A free-standing lifting arm has a steel column bolted to a hollow base. The base's deck is only 8 mm thick, so a separate piece on the deck has to receive the column's bolts.

- Column flange: 360 mm diameter, 20 mm thick, with six holes on a 290 mm circle, the first 30 degrees from the deck's edge direction.
- Bolts: M16 x 40 with 3 mm washers, put in from above. Nobody can reach under the deck.
- The deck has an 18 mm hole under each bolt and a 40 mm cable hole in the centre.
- Worst overturning moment at the flange: 8 kN m, in any direction.
- Other plates stand on the deck's diagonals from 480 mm out.
- Indoor use, with coolant mist.
- 150 a year.

The bolts can't have nuts, so the seat must hold the threads itself. At 8 kN m the most loaded bolt pulls 4 x 8,000 / (6 x 0.29), about 18 kN. Under washer and flange 17 mm of bolt is left. A 16 mm plate uses that as a full diameter of thread, and the last millimetre ends in the deck's 18 mm hole.

I make it 410 mm square, which leaves 25 mm outside the flange all round and puts a long weld well out from the bolts. It stays far inside the plates on the diagonals.

S235 welds readily to the deck. The blank is laser-cut with 5 mm corners, and the six holes are drilled and tapped M16. A 40 mm centre hole continues the cable's way. The upper edges are broken for hands and paint; the lower ones disappear in the weld.

The model, in build123d:

```python
"""Column seat."""

import math
from build123d import *

SEAT = 410
TAPPED_T = 16
BASE_WAY_D = 40  # a cable rises from the base through deck and seat
FLANGE_PCD = 290


def sin(degrees):
    return math.sin(math.radians(degrees))


def cos(degrees):
    return math.cos(math.radians(degrees))


def polar(r, degrees):
    return r * cos(degrees), r * sin(degrees)


def circle_of(d, count, start=0):
    return [polar(d / 2, start + 360 * k / count) for k in range(count)]


FLANGE_BOLTS = circle_of(FLANGE_PCD, 6, 30)

with BuildPart() as p:
    with BuildSketch():
        RectangleRounded(SEAT, SEAT, 5)
    extrude(amount=TAPPED_T)
    with Locations(*FLANGE_BOLTS):
        Hole(8)
    Hole(BASE_WAY_D / 2)

result = p.part
```
